- Carries the lower end of a suction blower in a cleaning robot and keeps its hum out of the frame.
- Datum: the centre of the blower's lower face, z up.
- Blower: 90 mm across with a 3 mm corner radius, inlet 34 mm across at the centre, 610 g. It turns at up to 45,000 rpm, and its air leaves from z = 27 upward.
- Below: a foam gasket, bore 44 and outside 62 mm, whose squeezed top must be met at z = -3.3. The joint has to be airtight.
- Around it: a steel shelf with a 100 mm hole, from z = 1 to 4. The blower must not touch it.
- Suction reaches 19 kPa inside the gasket's bore.
- 2,000 a year.

45,000 rpm is 750 Hz, so no metal may bridge blower and shelf. A cup of moulded natural rubber separates them on both faces that matter: underneath and round the side.

The floor is 3.3 mm thick, which fills the space down to the gasket. Its 44 mm opening matches the gasket's bore and leaves the inlet free. Suction works for the seal: 0.019 × π × 22² = 29 N draws the blower down, on top of its 6 N of weight.

The side wall is about 4.7 mm thick and rises to z = 8, past the shelf and far below the air outlets. Its outside is 99.2 to 99.8 mm across, so the shelf's hole centres the blower through rubber.

The inner corner has the blower's own 3 mm radius. The walls taper slightly and there is no undercut, so the mould parts simply at the rim.

The part in CadQuery (millimetres):

```python
"""Blower seat."""

import cadquery as cq

CHAMBER_Y = (-47, 125.5)
CHAMBER_Z = (215, 378)
CHAMBER_WALL = 3.5
CHAMBER_DRAFT = 0.01
BLOWER_GASKET = (5, 3.4)
BLOWER_Y = 58
BLOWER_D = 90
BLOWER_Z = 384


def roof(y):
    """The height, in the robot, of the ceiling of the dust chamber, on whose roof the gasket lies."""
    return CHAMBER_Z[1] - CHAMBER_WALL - CHAMBER_DRAFT * (CHAMBER_Y[1] - y)


SEAT_Z = round(roof(BLOWER_Y) + CHAMBER_WALL + BLOWER_GASKET[1], 1)

r, drop = BLOWER_D / 2, BLOWER_Z - SEAT_Z
seat = (
    cq.Workplane("XZ")
    .polyline([(22, -drop), (r + 4.6, -drop), (r + 4.9, 8), (r + 0.2, 8), (r, 0), (22.2, 0)])
    .close()
    .revolve(360, (0, 0, 0), (0, 1, 0))
)
# the inner corner at the foot of the rim, third smallest of the circles
seat = seat.edges(cq.selectors.RadiusNthSelector(2)).fillet(3)
# the outer edge of the underside
seat = seat.faces("<Z").edges(cq.selectors.RadiusNthSelector(-1)).fillet(1)

result = seat
```
